Welding wire of 1.2 mm takes up its current, 200 A, in this wearing part at the front of a torch. The tip screws by hand tool into a brass holder with an M6 thread 11 mm deep; round the thread the holder's flat face runs from 6.2 to 11 mm diameter. Behind that face a steel liner with a 1.6 mm bore brings the wire and ends 8 mm deep. The arc burns just ahead, so heat must flow back into the holder. New robots take 400 a year, and users buy more as spares.

Copper, for both current and heat. They leave through the shoulder: the 8 mm body has its edge broken by only 0.1 mm, so it bears from 6.2 to 7.8 mm diameter, or 17.6 mm². That is 11.4 A/mm², a high figure, so the tip must be screwed up tight. A 2 mm long relief behind the shoulder lets it seat before the thread runs out.

The threaded end reaches 8 mm back, up to the liner. From there a 2 mm bore leads the wire in. Only the front 12 mm are drilled to 1.4 mm, 0.2 mm over the wire, so the wire touches copper close to the arc and the fine drill has a short way to go. Between the two bores lies a 60° cone, 0.3 mm wide and 0.5 mm long; the 2 mm drill is ground to this point. A wire's end slides off it if friction stays below 1.7, and dry steel on copper has about 0.5. With a cone only 0.1 mm long the limit would be 0.33, and the wire could catch there.

The nose tapers from 8 to 5 mm. The tip is turned from rod and drilled from both ends. But a tip that is round all over leaves a spanner nothing to grip, and the shoulder must be tight. So two flats, 6 mm across, are milled from the nose back to 8 mm from the shoulder.

The model, in CadQuery:

```python
"""Contact tip. z points forward to the arc, and the holder's flat face lies at z = 44."""

import cadquery as cq

TIP_EDGE = 0.1  # the contact tip's shoulder carries its current and heat into the holder, so the edges of this seat are only just broken
CONTACT_TIP = [
    (0.7, 56), (1, 55.48), (1, 36),
    (2.6, 36), (3, 36.4), (3, 41.8), (2.8, 42),  # the thread, with its ends chamfered
    (2.3, 42), (2.3, 44),
    (4 - TIP_EDGE, 44), (4, 44 + TIP_EDGE), (4, 58), (2.5, 68), (0.7, 68),
]  # M6, for 1.2 wire, which a 60 degree cone leads into the fine bore
TIP_FLATS, TIP_FLATS_Z = 6, 52  # for a spanner: the width across them, and where they begin; they run out at the nose

tip = cq.Workplane("XZ").polyline(CONTACT_TIP).close().revolve(360, (0, 0), (0, 1))

flat = cq.Workplane("XY", origin=(TIP_FLATS / 2, 0, TIP_FLATS_Z)).box(2, 10, 20, centered=(False, True, False))
for turn in (0, 180):
    tip = tip.cut(flat.rotate((0, 0, 0), (0, 0, 1), turn))

result = tip
```
